Please design the turning seal of a sample injection valve. Datum: valve axis and the drive shaft's end face, z toward the fixed head.

The shaft face is 19 mm across. Two 3 mm pins stand 4 mm out of it at radius 6, at 20° and 180°. Springs push the shaft with 590 N and follow wear. The head's flat face lies at z 7, in a 24 mm bore with a drain that opens from z 3.4 to 6.9. Weeping liquid must reach that drain, never the shaft.

The head has six 1.4 mm holes at radius 7: pump -90°, column -30°, loop out 30°, syringe 90°, waste 150°, loop in 210°. A 1.3 mm bypass lies at radius 4.4, -90°.

Positions: load 0°, inject +60°, and -30°, where the pump feeds the bypass. Pressure reaches 1.5 MPa, with acid, lye and bleach. The motor gives 0.8 N m. Yearly: 600.

PTFE bears all the fluids and slides dry, so the rotor is turned from it and its channels are milled.

Three arcs, 1.5 mm wide and 1 deep, each join two neighbouring holes. Turned by 60°, they join the other pairs and put the loop between pump and column. At -30° the pump's hole meets the middle of an arc, and a 1 mm spur leads from there inward to the bypass. In the load position 1.1 mm of land separates spur and bypass.

The nose is 19 mm across, 18.6 at its face. 590 N on it gives 2.2 MPa, above the proof pressure. Friction on the face is about 590 x 0.1 x 6.2 mm = 0.37 N m. The rim's 22 x 1 O-ring drags with another 0.15, which makes 0.52 N m, within the motor's 0.8.

A 23.9 mm rim with an O-ring groove seals in the bore. It ends at z 3.4, where the drain begins. The pin holes are 4.3 mm deep and leave 1.7 mm under the arcs.

The part in FreeCAD (millimetres):

```python
"""Injection rotor. The shaft's end face, z 0 in the brief, lies at z 2.5 here."""

import FreeCAD as App
import Part
from FreeCAD import Vector
from math import cos, radians, sin

UP = Vector(0, 0, 1)
CORD_WIDTH = 1.4


def polar(r, angle, z=0.0):
    return Vector(r * cos(radians(angle)), r * sin(radians(angle)), z)


def arc_slot(r, start, end, width, z):
    """Face of a round-ended slot along an arc about the z axis."""
    inner, outer, middle = r - width / 2, r + width / 2, (start + end) / 2
    start_tip = polar(r, start, z) + polar(width / 2, start - 90)
    end_tip = polar(r, end, z) + polar(width / 2, end + 90)
    edges = [
        Part.Arc(polar(outer, start, z), polar(outer, middle, z), polar(outer, end, z)).toShape(),
        Part.Arc(polar(outer, end, z), end_tip, polar(inner, end, z)).toShape(),
        Part.Arc(polar(inner, end, z), polar(inner, middle, z), polar(inner, start, z)).toShape(),
        Part.Arc(polar(inner, start, z), start_tip, polar(outer, start, z)).toShape(),
    ]
    return Part.Face(Part.Wire(edges))


def radial_slot(r1, r2, angle, width, z):
    """Face of a round-ended slot whose ends are centred at r1 and r2."""
    side = polar(width / 2, angle + 90)
    a, b = polar(r1, angle, z), polar(r2, angle, z)
    edges = [
        Part.LineSegment(a - side, b - side).toShape(),
        Part.Arc(b - side, polar(r2 + width / 2, angle, z), b + side).toShape(),
        Part.LineSegment(b + side, a + side).toShape(),
        Part.Arc(a + side, polar(r1 - width / 2, angle, z), a - side).toShape(),
    ]
    return Part.Face(Part.Wire(edges))


SEAL_FACE = 9.5
VALVE_PILOT = 24
PORT_CIRCLE = 14
INJECTION_ANGLES = {"pump": -90, "column": -30, "loop out": 30, "syringe": 90, "waste": 150, "loop in": 210}
BYPASS_AT = polar(4.4, INJECTION_ANGLES["pump"])
SPUR_W = 1
ROTOR_D, ROTOR_BACK, DRIVE_PIN = 19, 2.5, (3, 8)
DRIVE_PINS = [polar(6, a, ROTOR_BACK) for a in (20, 180)]  # the rotor goes on one way only
ROTOR_RIM = VALVE_PILOT - 0.1
ROTOR_LAND = 1
ROTOR_GROOVE = 22.3
ROTOR_NOSE = ROTOR_BACK + 2 * ROTOR_LAND + CORD_WIDTH
INJECTION_GROOVE = 1.5
GROOVE_DEPTH = 1
SHAFT_FLANGE = -1.5
EDGE = 0.2  # chamfer of the exposed edges
ROTOR = [  # outline of (diameter, z)
    (0, ROTOR_BACK),
    (ROTOR_RIM - 2 * EDGE, ROTOR_BACK),
    (ROTOR_RIM, ROTOR_BACK + EDGE),
    (ROTOR_RIM, ROTOR_BACK + ROTOR_LAND - EDGE),
    (ROTOR_RIM - 2 * EDGE, ROTOR_BACK + ROTOR_LAND),
    (ROTOR_GROOVE, ROTOR_BACK + ROTOR_LAND),
    (ROTOR_GROOVE, ROTOR_NOSE - ROTOR_LAND),
    (ROTOR_RIM - 2 * EDGE, ROTOR_NOSE - ROTOR_LAND),
    (ROTOR_RIM, ROTOR_NOSE - ROTOR_LAND + EDGE),
    (ROTOR_RIM, ROTOR_NOSE - EDGE),
    (ROTOR_RIM - 2 * EDGE, ROTOR_NOSE),
    (ROTOR_D, ROTOR_NOSE),
    (ROTOR_D, SEAL_FACE - EDGE),
    (ROTOR_D - 2 * EDGE, SEAL_FACE),
    (0, SEAL_FACE),
]
INJECTION_ARCS = [INJECTION_ANGLES[name] for name in ("pump", "loop out", "waste")]  # each spans one pitch of the ports
INJECTION_PITCH = 60
WASTE = -INJECTION_PITCH / 2

points = [Vector(d / 2, 0, z) for d, z in ROTOR]
rotor = Part.Face(Part.makePolygon(points + points[:1])).revolve(Vector(0, 0, 0), UP, 360)

slots = [arc_slot(PORT_CIRCLE / 2, start, start + INJECTION_PITCH, INJECTION_GROOVE, SEAL_FACE) for start in INJECTION_ARCS]
slots.append(radial_slot(BYPASS_AT.Length, PORT_CIRCLE / 2, INJECTION_ARCS[0] - WASTE, SPUR_W, SEAL_FACE))
for slot in slots:
    rotor = rotor.cut(slot.extrude(UP * -GROOVE_DEPTH))

pin_depth = SHAFT_FLANGE + DRIVE_PIN[1] - ROTOR_BACK + 0.3
for at in DRIVE_PINS:
    rotor = rotor.cut(Part.makeCylinder((DRIVE_PIN[0] + 0.05) / 2, pin_depth, at, UP))

result = rotor.removeSplitter()
Part.show(result)
```
